- One per year: the plate that joins a rover's electronics box, sample deck and arm into a removable unit. Datum: rover's middle, y forward.
- Below: two rails, M4 at x ±62, y -174, -28, 76.
- Arm axis (0, 154): a post with four M3 at 45° and two 3 mm dowels at 0° and 180°, all on radius 46.5. Tilting moment 2.2 N m. A 40.4 x 20 mm servo hangs through, 10.1 mm of it behind the axis; ear screws 49.5 x 10.
- Box of 3 mm panels: 374 wide outside, y -238 to -103; its rear panel passes outside the plate. Hood: 232 wide, to y -4. Tapped blocks tie the panels to the plate, M3: on top at (±107, -50) and (±81, -229), below at (±65, -229).
- Deck 12 mm above: radius 177 about the arm axis, cut at y 243, with a radius 88 nose; posts free.
- Boards, places free: holes 100 x 60, 58 x 49 (M2.5), 49 x 58, 62 x 26, and pairs 52 and 43 apart.
- Two connectors at (±18, -160), nuts 26.6 over corners.
- Two cameras hang below, by one M3 each: at (0, 231), into a deck post, and at (0, -225).
- Camera leads at front and rear; servo lead.

Everything on this unit has to line up with something else, so I put all the positions in one laser-cut sheet: 2 mm 5052, anodised black.

The outline follows what stands on it. It is 374 mm wide under the box, 232 under the hood, then the round deck with its nose. The rear edge stops at y -234.8, 0.2 mm short of the rear panel.

Opposite screws of the post stand 93 mm apart, so at worst 2.2 N m pulls on one by 2,200 / 93 = 24 N, which thin sheet can take. Screws have play, so two dowel holes, drilled to 3.1 mm after cutting, place the post.

The boards' holes take self-clinching standoffs, which keep the boards clear of the metal. Sixteen 3.4 mm holes serve the deck's posts. The connectors get 28 mm openings, which clear their nuts. Three 12 mm holes hold grommets for the leads, near the servo and at both ends.

The part in build123d (millimetres):

```python
"""Base plate."""

import math
from build123d import *

BOTH = (1, -1)
SHEET = 2  # all aluminium panels and arm plates
ACRYLIC = 3  # box panels
CLEAR = {2: 2.2, 3: 3.4, 4: 4.5, 5: 5.5}  # clearance holes
CLINCH_HOLE = {2.5: 4.2, 3: 4.2, 4: 5.4}  # for self-clinching nuts and standoffs
CHASSIS_TOP = 182
PLUG_X = 18
PLUG_Y = -160
PLUG_THREAD = 20
RAIL_X = 62
RAIL_SCREWS = (-174, -28, 76)
BASE_LOW = CHASSIS_TOP + SHEET
BASE_TOP = BASE_LOW + SHEET
YAW_Y = 154  # the arm's upright axis, and the middle of the deck
DECK_R, DECK_FRONT, DECK_NOSE_R, DECK_NOTCH = 177, 243, 88, 85
DECK_POSTS = [(120, 236), (72, 207), (123, 55), (-120, 236), (-72, 207), (-130, 43), (-171, YAW_Y)]
DECK_POSTS += [(168, 188), (-162, 209), (-161, 96)]  # halve the spans along the deck's edge
NOSE_POST = (0, 231)
STEP_X = 80
STEP_WALL = 10
STEP_POSTS = [(x * (STEP_X - STEP_WALL / 2), y) for x in BOTH for y in (4, 90)]
STEP_MIDDLE_POST = (0, 1.5)
GROMMET_HOLE, GROMMETS = 12, {"yaw": (0, YAW_Y - 27), "front": (24, 219), "rear": (24, -224)}
BOX_X = 187
BOX_REAR = -238
BOX_FRONT = -103
BOX_TOP = 303
HOOD_X, HOOD_FRONT, HOOD_RIDGE, HOOD_SLOPE = 116, -4, -76, 41
CEILING = BOX_TOP - ACRYLIC
HOOD_RUN = HOOD_FRONT - ACRYLIC - HOOD_RIDGE
HOOD_EAVE = CEILING - HOOD_RUN * math.tan(math.radians(HOOD_SLOPE))
BLOCK = 12
BLOCK_STAGGER = 4
LONG_BLOCK_L, LONG_BLOCK_PITCH = 34, 25
CORNER_BLOCK_WALL = 25
CORNER_BLOCK_LID = 14
KNEE_HOLE = 9
ARM_BOARD_AT = (0, -100)
ARM_BOARD_HOLES = [(x * 50, y * 30) for x in BOTH for y in BOTH]
UNITS = {  # bought boards: middle, size, pitch of the holes (0: one row)
    "Computer": ((-133, -170), (85, 56), (58, 49)),
    "Video switch": ((138, -170), (56, 85), (49, 58)),
    "Radio": ((-78, -100), (30, 60), (0, 52)),
    "Servo converter": ((50, -197), (70, 34), (62, 26)),
    "Logic converter": ((-50, -205), (50, 22), (43, 0)),
}
COMPUTER_SHIFT = -10
REAR_CAMERA = (0, -225)
SERVO = dict(long=40.4, wide=20, ears=54.5, ear_t=2.5, pitch=49.5, across=10, hole=4.4, up=10, down=26.7, axis=10.1, boss=13, boss_h=1.6,
             spline=5.9, teeth=25, spline_h=3.8, screw=3, horn_d=20, horn_t=2.5, horn_top=16.5, horn_r=7, horn_holes=4, lead=1)
WINDOW_PLAY = 0.5
POST_R = 46.5
DOWEL_D = 3
DOWEL_PLAY = 0.1


def sin(degrees):
    return math.sin(math.radians(degrees))


def cos(degrees):
    return math.cos(math.radians(degrees))


def polar(radius, angle):
    return radius * cos(angle), radius * sin(angle)


def circle_of(radius, count, start=0):
    return [polar(radius, start + 360 * k / count) for k in range(count)]


def frame(origin, x, z):
    return Plane(origin, x_dir=x, z_dir=z).location


def servo_middle(servo):
    return servo["axis"] - servo["long"] / 2


def ear_holes(servo):
    return [(servo_middle(servo) + x * servo["pitch"] / 2, y) for x in BOTH for y in sorted({-servo["across"] / 2, servo["across"] / 2})]


def unit_holes(name):
    pitch_x, pitch_y = UNITS[name][2]
    shift = COMPUTER_SHIFT if name == "Computer" else 0
    return sorted({(shift + x * pitch_x / 2, y * pitch_y / 2) for x in BOTH for y in BOTH})


def shifted(points, by):
    return [(x + by[0], y + by[1]) for x, y in points]


RAIL_HOLES = [(x * RAIL_X, y) for x in BOTH for y in RAIL_SCREWS]
PLUG_HOLES = [(PLUG_X, PLUG_Y), (-PLUG_X, PLUG_Y)]  # power, data
BOARDS = {"Arm board": (ARM_BOARD_AT, ARM_BOARD_HOLES, 3),  # in the box: middle, holes, and the size of their screws
          **{name: (UNITS[name][0], unit_holes(name), 2.5 if name == "Computer" else 3) for name in UNITS}}
POST_HOLES = circle_of(POST_R, 4, 45)
POST_DOWELS = circle_of(POST_R, 2)
YAW_EARS = [(y, -x) for x, y in ear_holes(SERVO)]  # its long end lies forward, out of the wires' way
EAST, NORTH, ABOVE = Vector(1, 0, 0), Vector(0, 1, 0), Vector(0, 0, 1)
DOWNHILL, SLOPE_OUT = Vector(0, cos(HOOD_SLOPE), -sin(HOOD_SLOPE)), Vector(0, sin(HOOD_SLOPE), cos(HOOD_SLOPE))
RIDGE, EAVE = Vector(0, HOOD_RIDGE, CEILING), Vector(0, HOOD_FRONT - ACRYLIC, HOOD_EAVE)
INSET = ACRYLIC + BLOCK / 2  # from a panel's outside to the middle of its blocks
SIDE_LINE, HOOD_LINE, REAR_LINE, WING_LINE = BOX_X - INSET, HOOD_X - INSET, BOX_REAR + INSET, BOX_FRONT - INSET
TOP_LINE, FOOT_LINE, LIP_LINE = BOX_TOP - INSET, BASE_TOP + BLOCK / 2, BASE_LOW - BLOCK / 2


def block_screw(panel, at, way):
    """A screw through a panel toward a point in a block: (panel, where its head bears, the way it looks)."""
    return panel, at + way * (BLOCK / 2 + (SHEET if panel == "base" else ACRYLIC)), way


def side_fixings(side, name):
    """The blocks of one half of the box, as (piece, place, screws)."""
    out = EAST * side
    wall, cheek, wing = (f"{name} box side", out), (f"{name} hood side", out), (f"{name} wing", NORTH)
    rear, front, lid, slope = ("box rear", -NORTH), ("hood front", NORTH), ("lid", ABOVE), ("slope", SLOPE_OUT)
    under_slope = RIDGE + out * HOOD_LINE - SLOPE_OUT * (BLOCK / 2)
    panel_blocks = [  # middle, the way from its second screw to its first, and the panels of these two
        (Vector(side * SIDE_LINE, REAR_LINE, 207), ABOVE, rear, wall),
        (Vector(side * SIDE_LINE, REAR_LINE, 261), -ABOVE, rear, wall),
        (Vector(side * SIDE_LINE, WING_LINE, 207), ABOVE, wing, wall),
        (Vector(side * SIDE_LINE, WING_LINE, 261), -ABOVE, wing, wall),
        (Vector(side * 117, WING_LINE, TOP_LINE), out, wing, lid),
        (Vector(side * HOOD_LINE, BOX_FRONT + BLOCK / 2, 268), ABOVE, cheek, (f"{name} wing", -NORTH)),
        (Vector(side * HOOD_LINE, -92, TOP_LINE), NORTH, cheek, ("hood top", ABOVE)),
        (under_slope + DOWNHILL * 26, DOWNHILL, cheek, slope),
        (under_slope + DOWNHILL * 70, -DOWNHILL, cheek, slope),
        (Vector(side * HOOD_LINE, HOOD_FRONT - INSET, 227), -ABOVE, cheek, front),
        (Vector(side * HOOD_LINE, HOOD_FRONT - INSET, 200), -ABOVE, cheek, front),
        (Vector(side * HOOD_LINE, -46, FOOT_LINE), -NORTH, ("base", -ABOVE), cheek),
        (Vector(side * 77, REAR_LINE, FOOT_LINE), out, ("base", -ABOVE), rear),
        (Vector(side * 69, REAR_LINE, LIP_LINE), -out, ("base", ABOVE), rear),
    ]
    fixings = [("Panel block", frame(middle, first[1], along),
                [block_screw(first[0], middle + along * BLOCK_STAGGER, first[1]), block_screw(second[0], middle - along * BLOCK_STAGGER, second[1])])
               for middle, along, first, second in panel_blocks]
    for middle, along, (panel, way) in ((Vector(side * 83.5, REAR_LINE, TOP_LINE), EAST, rear), (Vector(side * SIDE_LINE, -200, TOP_LINE), NORTH, wall)):
        pair = [block_screw(panel, middle + along * (end * LONG_BLOCK_PITCH / 2), way) for end in BOTH]
        fixings.append(("Long block", frame(middle, way, along), pair + [block_screw("lid", middle, ABOVE)]))
    rear_end, front_end = [Vector(side * (BOX_X - ACRYLIC), y, TOP_LINE) for y in (REAR_LINE, WING_LINE)]
    fixings.append(("Corner block", frame(rear_end - out * (LONG_BLOCK_L / 2), -NORTH, out),
                    [block_screw("box rear", rear_end - out * CORNER_BLOCK_WALL, -NORTH), block_screw("lid", rear_end - out * CORNER_BLOCK_LID, ABOVE)]))
    fixings.append(("Corner block", frame(front_end - out * (LONG_BLOCK_L / 2), NORTH, out),  # the nut of a camera's stand: it comes off with the lid
                    [block_screw("lid camera", front_end - out * CORNER_BLOCK_LID, ABOVE), block_screw(wing[0], front_end - out * CORNER_BLOCK_WALL, NORTH),
                     block_screw(wall[0], front_end - out * (BLOCK / 2), out)]))
    return fixings


def knee_fixing(piece, corner, slope_way, panel, along, way):
    """A bent bracket under the slope's edge at corner, and the panel beyond that edge."""
    screws = [("slope", corner + slope_way * KNEE_HOLE + SLOPE_OUT * ACRYLIC, SLOPE_OUT), (panel, corner + along * KNEE_HOLE + way * ACRYLIC, way)]
    return piece, frame(corner, -slope_way, -SLOPE_OUT), screws[::-1] if panel == "hood front" else screws


FIXINGS = side_fixings(1, "right") + side_fixings(-1, "left") + [  # each is screwed to the panel of its first screw first
    knee_fixing("Ridge bracket", RIDGE, DOWNHILL, "hood top", -NORTH, ABOVE), knee_fixing("Eave bracket", EAVE, -DOWNHILL, "hood front", -ABOVE, NORTH)]


def panel_holes(plane, *panels):
    return [tuple(plane.to_local_coords(point))[:2] for *_, screws in FIXINGS for panel, point, _ in screws if panel in panels]


def holes(points, diameter):
    """Round holes in the sketch that is being drawn."""
    with Locations(*points):
        Circle(diameter / 2, mode=Mode.SUBTRACT)


def servo_window(servo, at=(0, 0), turn=0):
    """The window for a servo's case, in the sketch that is being drawn; turn is the angle at which its short end lies."""
    with Locations(Pos(*at) * Rot(0, 0, turn) * Pos(servo_middle(servo), 0)):
        Rectangle(servo["long"] + WINDOW_PLAY, servo["wide"] + WINDOW_PLAY, mode=Mode.SUBTRACT)


DECK_REAR = HOOD_FRONT + 0.5
DECK_STANDOFFS = DECK_POSTS + STEP_POSTS + [STEP_MIDDLE_POST]


def deck_outline():
    """A round deck, cut off front and rear, with a notch each side of the nose that runs round the turntable."""
    with BuildSketch() as deck:
        with Locations((0, YAW_Y)):
            Circle(DECK_R)
        with Locations((0, DECK_REAR)):
            Rectangle(2 * DECK_R + 2, DECK_FRONT - DECK_REAR, align=(Align.CENTER, Align.MIN), mode=Mode.INTERSECT)
        Polygon((0, YAW_Y), (DECK_NOTCH, DECK_FRONT), (-DECK_NOTCH, DECK_FRONT), align=None, mode=Mode.SUBTRACT)
        with Locations((0, YAW_Y)):
            Circle(DECK_NOSE_R)
    return deck.sketch


with BuildPart() as plate:
    with BuildSketch():
        add(deck_outline())
        with Locations((0, BOX_REAR + ACRYLIC + 0.2)):
            Rectangle(2 * BOX_X, BOX_FRONT - BOX_REAR - ACRYLIC - 0.2, align=(Align.CENTER, Align.MIN))
        with Locations((0, BOX_FRONT)):
            Rectangle(2 * HOOD_X, DECK_REAR - BOX_FRONT, align=(Align.CENTER, Align.MIN))
        holes(DECK_STANDOFFS + [NOSE_POST] + panel_holes(Plane.XY, "base"), CLEAR[3])
        holes(shifted(POST_HOLES + YAW_EARS, (0, YAW_Y)), CLEAR[3])
        holes(shifted(POST_DOWELS, (0, YAW_Y)), DOWEL_D + DOWEL_PLAY)
        servo_window(SERVO, (0, YAW_Y), -90)
        holes(RAIL_HOLES, CLEAR[4])
        for middle, its_holes, size in BOARDS.values():
            holes(shifted(its_holes, middle), CLINCH_HOLE[size])
        holes([REAR_CAMERA], CLINCH_HOLE[3])
        holes(PLUG_HOLES, PLUG_THREAD + 8)
        holes(GROMMETS.values(), GROMMET_HOLE)
    extrude(amount=SHEET)

result = plate.part
```
